- Joins two hoses, one vacuum and one air at 0.5 MPa, to quick couplings for the tool on a robot's wrist.
- Datum: the rear edge of the wrist housing's side face. The face runs 40 mm forward from there and its wall is 4.8 mm aluminium.
- Hoses come from above, couplings hang below. Both lines run upright, 9.5 mm out from the face, 8 and 29 mm behind the datum.
- All fittings have G1/8 threads, 6 mm long. The couplings are 18 mm across.
- An operator tugs a coupling with about 50 N.
- The arm enters an open mould, so little may stick out sideways.
- Made 300 times a year.

Each line is simply a straight hole, tapped G1/8 from end to end: the hose fitting screws in at the top and the coupling at the bottom. With 25.4 mm of height, two 6 mm threads leave free passage between them.

The block is sawn from 19.05 x 25.4 mm flat bar of 6061-T6. The 19 mm side is its width out from the housing, which leaves 4.7 mm of wall beside each thread and keeps the arm slim.

It is 74 mm long. The front part lies along the housing, held by two M4 screws 16 mm apart through its width; the rear part carries the ports. It ends 12 mm behind the last port, so it covers the 18 mm coupling. A 50 N tug about 46 mm behind the screws' middle puts some 170 N on the rear one, which is slight.

After drilling and tapping it is anodised.

The model, in FreeCAD:

```python
"""Coupling block.

Origin in the block's middle, 4 mm behind the brief's datum and 9.5 mm out from the housing's face; x points out from the housing, y up, z forward.
COUPLING_Y and the y of COUPLING_AT and COUPLING_SCREWS count rearward from the arm's axis, which lies 21 mm ahead of the datum.
"""

import FreeCAD as App
import Part
from FreeCAD import Vector

LEFT = Vector(-1, 0, 0)
BACK = Vector(0, 1, 0)
CLEARANCE = {3: 3.4, 4: 4.5, 5: 5.5, 6: 6.6, 8: 9, 10: 11, 16: 17.5}


def frontal(x=0, y=0, z=0):
    """Seat of a piece that is sketched in x and z."""
    return App.Placement(Vector(x, y, z), App.Rotation(Vector(1, 0, 0), 90))


SLAB = 19.05
INCH = 25.4
PORT_D = 9.73
WRIST_W = 60
COUPLING_Y, COUPLING_Z = (29, 50), -228
COUPLING_AT = frontal((WRIST_W + SLAB) / 2, 25, COUPLING_Z)
COUPLING_SCREWS = [Vector(WRIST_W / 2 + SLAB, y, COUPLING_Z) for y in (-4, 12)]  # where the heads bear


def bore(shape, d, depth, way, starts):
    return shape.cut([Part.makeCylinder(d / 2, depth, start, way) for start in starts])


def seen_from(seat, points):
    """Head points of a set of screws, in the coordinates of the piece on that seat."""
    return [seat.inverse().multVec(p) for p in points]


block = Part.makeBox(SLAB, INCH, 74, Vector(-SLAB / 2, -INCH / 2, -74 / 2))
block = bore(block, PORT_D, INCH, BACK, [Vector(0, -INCH / 2, COUPLING_AT.Base.y - y) for y in COUPLING_Y])  # G1/8
block = bore(block, CLEARANCE[4], 25, LEFT, seen_from(COUPLING_AT, COUPLING_SCREWS))

result = block
Part.show(result)
```
